This is the removable side panel of a driverless carrier, on the side where the battery isolator is worked. One fitter takes it off for service, with the load deck and the safety edge left in place.

Datum: outer face of the body; y from the vehicle's middle, z from the floor.

1. Close the side between the end panels, whose joints are at y ±850. Their top edge lies at z 310 with a 10 mm outside radius.
2. Rest on frame shoulders at z 308, with M5 threads 65 mm inboard at y ±225 and ±675. The top covers' walls stand 75 mm inboard.
3. The safety edge covers the outside from z 28 to 66; a fixed strip behind it ends at z 61.4. The deck overhangs at z 351.
4. Leave in reach a 54 mm isolator handle at y -82 and a 29 mm key switch at y -22, both at z 112, in a recess 130 x 76 mm.
5. Open onto a second recess, 32 x 182 mm upright, centred at y 280, z 170.
6. 60 a year.

A panel that one person lifts off should be light and stiff along its top. I fold it from 2 mm DC01, laser-cut first: about 8 kg, with a single bend.

The ledge is 74 mm wide, 1 mm short of the covers. Its four screws lie outside them, so no cover has to come off. The bend's inside radius of 8 mm gives the 10 mm outside that the end panels have.

No screw holds the foot. It ends at z 62, tucked 4 mm behind the safety edge. Raised by 4.5 mm, the panel clears the edge and swings out, well below the deck.

The service window is 122 x 64 mm with 8 mm corners: smaller than the recess behind it by 4 mm at either end and 6 mm above and below, so it hides the recess's walls, yet clear of handle and key switch. The upright slot, 30 x 180 mm, overlaps its recess by 1 mm in the same way.

The part in FreeCAD (millimetres):

```python
"""Service skin. The +x side skin; its window leaves isolator and brake release within reach.

Drawn on the -x side, and turned half round about z to its place. x = 0 is the vehicle's middle, so the outer face
lies at x = -500; y and z are the brief's.
"""

import math

import FreeCAD as App
import Part
from FreeCAD import Vector

WIDTH = 1000
LEDGE_Z = 310
SKIN, SKIN_R = 2, 8  # sheet, and the inside radius of the skins
SEAM_Y, SEAM = 850, 0.6  # joint between side and end skin
SIDE_FLANGE = 74
SKIN_FOOT_Z = 62
SERVICE_Y = 52
SERVICE_RECESS = (130, 76, 30)
SERVICE_WINDOW = (122, 64)
FLANGE_SCREW_X = 435  # outside the covers, under the deck's overhang, so that a side skin comes off by itself
SLOT_Y = 280
SLOT_Z = 170
SLOT_W = 30
SLOT_H = 180
TUBE = 40
FRAME_Z = 32
BAY = 440
BULKHEAD_T = 10
UNIT_Y = 450
CLEAR = {3: 3.4, 4: 4.5, 5: 5.5, 6: 6.6, 8: 9, 10: 11, 12: 13.5}
SIDE_X = WIDTH / 2
FLOOR_Z = FRAME_Z + TUBE
BULKHEAD_YS = (UNIT_Y - (BAY + BULKHEAD_T) / 2, UNIT_Y + (BAY + BULKHEAD_T) / 2)


def line(a, b):
    return Part.LineSegment(a, b).toShape()


def arc(a, b, c):
    return Part.Arc(a, b, c).toShape()


def folded_section(y):
    """The section of the side skin at y: a flange on top, a bend and the upright side."""
    outer_r = SKIN_R + SKIN
    bend_x, bend_z = -SIDE_X + outer_r, LEDGE_Z - outer_r
    flange_x = SIDE_FLANGE - SIDE_X
    c = math.sqrt(0.5)

    a = Vector(flange_x, y, LEDGE_Z)
    b = Vector(bend_x, y, LEDGE_Z)
    b_mid = Vector(bend_x - outer_r * c, y, bend_z + outer_r * c)
    d = Vector(-SIDE_X, y, bend_z)
    e = Vector(-SIDE_X, y, SKIN_FOOT_Z)
    f = Vector(-SIDE_X + SKIN, y, SKIN_FOOT_Z)
    g = Vector(-SIDE_X + SKIN, y, bend_z)
    g_mid = Vector(bend_x - SKIN_R * c, y, bend_z + SKIN_R * c)
    h = Vector(bend_x, y, LEDGE_Z - SKIN)
    i = Vector(flange_x, y, LEDGE_Z - SKIN)
    return Part.Face(Part.Wire([
        line(a, b), arc(b, b_mid, d), line(d, e), line(e, f),
        line(f, g), arc(g, g_mid, h), line(h, i), line(i, a),
    ]))


def make_slot():
    r = SLOT_W / 2
    low, high = SLOT_Z - SLOT_H / 2, SLOT_Z + SLOT_H / 2
    a = Vector(-SIDE_X, SLOT_Y - r, low + r)
    b = Vector(-SIDE_X, SLOT_Y + r, low + r)
    c = Vector(-SIDE_X, SLOT_Y + r, high - r)
    d = Vector(-SIDE_X, SLOT_Y - r, high - r)
    profile = Part.Wire([
        arc(a, Vector(-SIDE_X, SLOT_Y, low), b), line(b, c),
        arc(c, Vector(-SIDE_X, SLOT_Y, high), d), line(d, a),
    ])
    return Part.Face(profile).extrude(Vector(SKIN, 0, 0))


def make_side_skin():
    half = SEAM_Y - SEAM
    skin = folded_section(-half).extrude(Vector(0, 2 * half, 0))
    skin = skin.cut(make_slot())
    for y in BULKHEAD_YS:
        for s in (-1, 1):
            skin = skin.cut(Part.makeCylinder(CLEAR[5] / 2, SKIN, Vector(-FLANGE_SCREW_X, s * y, LEDGE_Z - SKIN)))
    return skin


def make_window():
    w, h = SERVICE_WINDOW
    z = FLOOR_Z + SKIN + SERVICE_RECESS[1] / 2
    window = Part.makeBox(SKIN, w, h, Vector(-SIDE_X, -SERVICE_Y - w / 2, z - h / 2))
    corners = [e for e in window.Edges if e.BoundBox.XLength > SKIN / 2]
    # only the four edges through the sheet run along x
    corners = [e for e in corners if e.BoundBox.YLength < 1 and e.BoundBox.ZLength < 1]
    return window.makeFillet(8, corners)


result = make_side_skin().cut(make_window())
Part.show(result)
```
